The jacket needs a sleeve section for the upper arm, which is 101 mm across. Distances are down the arm from the shoulder's centre.

At the top it is sewn to the shoulder piece along a flat, tilted seam: 36 mm down on the outer side and 26 mm at front and back. At the bottom, 165 mm down, it joins the elbow's mesh, which is 103 mm across there. A hard shoulder cap will be stitched to the outer half between 40 and 47 mm. Two 25 mm straps, centred at 114 and 146 mm, press an arm guard onto it.

The arm hangs against the ribs and swings in every direction; cloth must not bunch between them. The section gets sweaty and is washed often. Ten a year, for left and right arms alike.

Stretch mesh, 1 mm thick, follows the arm, breathes and washes. Wrapped round a 101 mm arm it comes out at 103 mm, which matches the elbow's mesh at the lower seam.

The blank is cut flat on the laser, about 320 mm round, and closed with one butted seam. I put that seam on the inner side, away from the cap's stitching.

The outer side runs from 36 to 165 mm down, so the cap's hem lies wholly on cloth. Toward the ribs the top edge drops away, to 70 mm at 135° from the outer side and 100 mm at the innermost point. That leaves the armpit open, with no cloth to bunch when the arm hangs. The remaining 65 mm on the inner side still passes under both straps, so they never rub on skin. The outline is the same fore and aft, and one pattern serves both arms.

CAD program (build123d, mm):

```python
"""Sleeve. Stretch mesh, upright about the upper arm; the outer side is -y, and the armpit is cut away."""

import math
from build123d import *

SHOULDER_ABDUCTION = (12, -30, 90)
SLEEVE_R = 51.5
SLEEVE_T = 1
SLEEVE_END = -165
SLEEVE_EDGES = [(0, -15), (45, -15), (90, -18), (135, -70), (180, -100)]  # degrees from the outer side, top
SLEEVE_SEAM = -25
X, Y, Z = Vector(1, 0, 0), Vector(0, 1, 0), Vector(0, 0, 1)
UPRIGHT = Rot(-90, 0, 0)
ABDUCTED = Rot(-SHOULDER_ABDUCTION[0], 0, 0)


def polar(radius, degrees):
    return radius * math.cos(math.radians(degrees)), radius * math.sin(math.radians(degrees))


def ring_strip(radius, thickness, start, degrees):
    """A strip that lies on a cylinder of that radius, anticlockwise from the angle start."""
    return polar(radius + thickness, start), start + 90, thickness, [(radius, degrees)]


SLEEVE_STRIP = ring_strip(SLEEVE_R - SLEEVE_T, SLEEVE_T, 90.3, 359.4)


def prism(face, z0, z1, plane=Plane.XY, mode=Mode.ADD):
    """Extrudes a sketch between two heights above a plane."""
    extrude(plane.offset(z0).location * face, z1 - z0, plane.z_dir, mode=mode)


def strip_edges(strip, offset=0):
    """The lines and arcs of a bent strip's face, or of a layer beside it."""
    start, heading, thickness, moves = strip
    point, along, edges = Vector(start), Vector(polar(1, heading)), []
    for move in moves:
        left = Z.cross(along)
        if isinstance(move, tuple):
            radius, degrees = move
            centre = point + left * math.copysign(radius + abs(thickness) * (degrees * thickness > 0), degrees)
            edges.append(Edge.make_three_point_arc(*[centre + (point + left * offset - centre).rotate(Axis.Z, degrees * k) for k in (0, 0.5, 1)]))
            point, along = centre + (point - centre).rotate(Axis.Z, degrees), along.rotate(Axis.Z, degrees)
        else:
            edges.append(Edge.make_line(point + left * offset, point + left * offset + along * move))
            point += along * move
    return edges


def bent(strip, width):
    """Extrudes a bent strip to its width, which lies evenly about z = 0."""
    near, far = strip_edges(strip), strip_edges(strip, strip[2])
    ends = [Edge.make_line(near[0] @ 0, far[0] @ 0), Edge.make_line(near[-1] @ 1, far[-1] @ 1)]
    prism(Face(Wire(near + far + ends)), -width / 2, width / 2)


def wrap(radius, rows):
    """A band round Z that trims a cuff: rows are (degrees, bottom, top), and its edges are square to the cylinder."""
    return Solid.make_loft([Wire.make_polygon([(*polar(radius + dr, a), z) for dr, z in ((-18, low), (12, low), (12, high), (-18, high))]) for a, low, high in rows])


def both_sides(rows):
    return [(-a, *rest) for a, *rest in reversed(rows[1:])] + list(rows)


FROM_ABOVE = Plane((0, 0, 0), X, Y)  # in a limb frame: forward, inward

with BuildPart() as sleeve:
    bent(SLEEVE_STRIP, 400)
    rows = [(a * 0.999 - 90, SLEEVE_END, top) for a, top in both_sides(SLEEVE_EDGES)]
    add(wrap(SLEEVE_R, rows), mode=Mode.INTERSECT)
    split(bisect_by=Plane((ABDUCTED * UPRIGHT).inverse() * FROM_ABOVE.offset(SLEEVE_SEAM).location), keep=Keep.BOTTOM)

result = sleeve.part
```
